Two equal links in each robot finger curl its outer bone as the inner one bends; with ten fingers to a robot that makes 5,000 a year. One end turns on a fixed 2.46 mm stub, 4.2 mm from the centre of a 3 mm knuckle shaft, the other on a 2 mm pin, 4.5 mm from the centre of a 2.5 mm joint pin, and the two ends are 34.17 mm apart. Each link moves in a gap 1.3 mm wide, passes both shafts with its centre line never nearer than 3.1 mm to the knuckle shaft's centre and 3.3 mm to the joint pin's, and the pair pulls with up to 190 N in a hard grip.

The gap leaves room for a 1 mm sheet with a little play on each side. I cut the link from stainless 304, which needs no coating that would wear off in the eyes.

The knuckle shaft limits the width. An eye 4.5 mm across on the stub leaves 0.45 mm to the shaft, and a waist of 2.4 mm passes it with about as much. The other eye is 4 mm across. Both have a 1 mm rim and run into the waist with a 2 mm radius.

Half of 190 N is 95 N for each link: 40 MPa in the waist and 48 MPa beside the holes. Even if one link took the whole pull, it would see under 100 MPa, which 304 stands.

A laser does not cut a bearing fit, so the eyes are reamed in a jig at their exact distance, 2.51 mm and 2.03 mm. Play here shows at the fingertip. Tumbling rounds the edges that slide past the bones.

The part in FreeCAD (millimetres):

```python
"""Finger link."""

import math
import FreeCAD as App
import Part
from FreeCAD import Vector

REAM = 0.01
PROXIMAL = 35
JOURNAL = 0.03
ROOT_ARM, TIP_ARM = (4.2, -40), (4.5, 68)  # radius and angle of the links' pins about the knuckle and the middle joint; a grip pulls on the links, 190 N at most
LINK = 1
LINK_WAIST = 2.4
LINK_RIM = 1
STUB = 2.5
LINK_PIN = (2, 9.8)
BLEND = 2


def polar(r, angle):
    return r * math.cos(math.radians(angle)), r * math.sin(math.radians(angle))


def neck(u, r, way):
    """The upper blend between an eye and the waist: its end on the rim, a point midway, its end on the waist."""
    v = LINK_WAIST / 2 + BLEND
    centre = Vector(u + way * math.sqrt((r + BLEND) ** 2 - v ** 2), v, 0)
    to_rim = (Vector(u, 0, 0) - centre).normalize()
    to_waist = Vector(0, -1, 0)
    midway = (to_rim + to_waist).normalize()
    return [centre + d * BLEND for d in (to_rim, midway, to_waist)]


def below(points):
    return [Vector(p.x, -p.y, 0) for p in points]


def arc(a, b, c):
    return Part.Arc(a, b, c).toShape()


def line(a, b):
    return Part.LineSegment(a, b).toShape()


LINK_LENGTH = math.dist(polar(*ROOT_ARM), (PROXIMAL + polar(*TIP_ARM)[0], polar(*TIP_ARM)[1]))

eyes = (0, STUB + REAM), (LINK_LENGTH, LINK_PIN[0] + JOURNAL)
root_r = STUB / 2 + LINK_RIM
tip_r = LINK_PIN[0] / 2 + LINK_RIM
root = neck(0, root_r, 1)
tip = neck(LINK_LENGTH, tip_r, -1)
root_low, tip_low = below(root), below(tip)

profile = Part.Wire([
    arc(root_low[0], Vector(-root_r, 0, 0), root[0]),
    arc(*root),
    line(root[2], tip[2]),
    arc(tip[2], tip[1], tip[0]),
    arc(tip[0], Vector(LINK_LENGTH + tip_r, 0, 0), tip_low[0]),
    arc(*tip_low),
    line(tip_low[2], root_low[2]),
    arc(root_low[2], root_low[1], root_low[0]),
])
link = Part.Face(profile).extrude(Vector(0, 0, LINK))
for u, d in eyes:
    link = link.cut(Part.makeCylinder(d / 2, LINK + 2, Vector(u, 0, -1)))

result = link
Part.show(result)
```
